A drone's battery slides across a circuit board that has open slots in it. Something must lie between the two.

- The board is 203 mm long in the direction of sliding.
- Guide rails on both sides leave a lane 56.5 mm wide.
- The slots in the lane are 8 mm wide and lie across the pack's way.
- The battery weighs 690 g, is 28 mm high and has a soft wrapping. It goes in and out by hand before and after each flight.
- The bay is 32 mm high. At least 3 mm must stay free above the battery, because such packs swell with age.
- 500 craft a year, one in each.

The pack's soft wrapping would catch on the edges of the slots, so the lane needs a smooth floor that bridges them. Polyester film is slippery and tough, and it comes with adhesive on its back. Die-cutting gives the outline in one stroke, with no mould to pay for.

The film is 0.5 mm thick. That leaves 32 − 28 − 0.5 = 3.5 mm above the pack for swelling.

At 202 × 56 mm it covers almost the whole lane. It stays 0.5 mm inside the board's edge at each end, where an overhang would be peeled up by the incoming pack, and 0.25 mm from each rail, so that it lies flat. The corners have a radius of 3 mm, because square ones lift first.

CAD program (FreeCAD, mm):

```python
"""Battery pad."""

import FreeCAD as App
import Part
from FreeCAD import Vector

PLATE_FLAT = 101.5  # from the board's centre to its edge, in the direction of sliding
LANE_W = 56.5
BATTERY_PAD, BATTERY_PAD_R = (2 * PLATE_FLAT - 1, LANE_W - 0.5, 0.5), 3  # a slippery floor; 3.5 stay free over the pack, for swelling


def case(length, width, height, corner=2.0):
    box = Part.makeBox(length, width, height, Vector(-length / 2, -width / 2, 0))
    upright = [e for e in box.Edges if abs(e.BoundBox.ZLength - height) < 0.01]
    return box.makeFillet(corner, upright)


result = case(*BATTERY_PAD, corner=BATTERY_PAD_R)
Part.show(result)
```
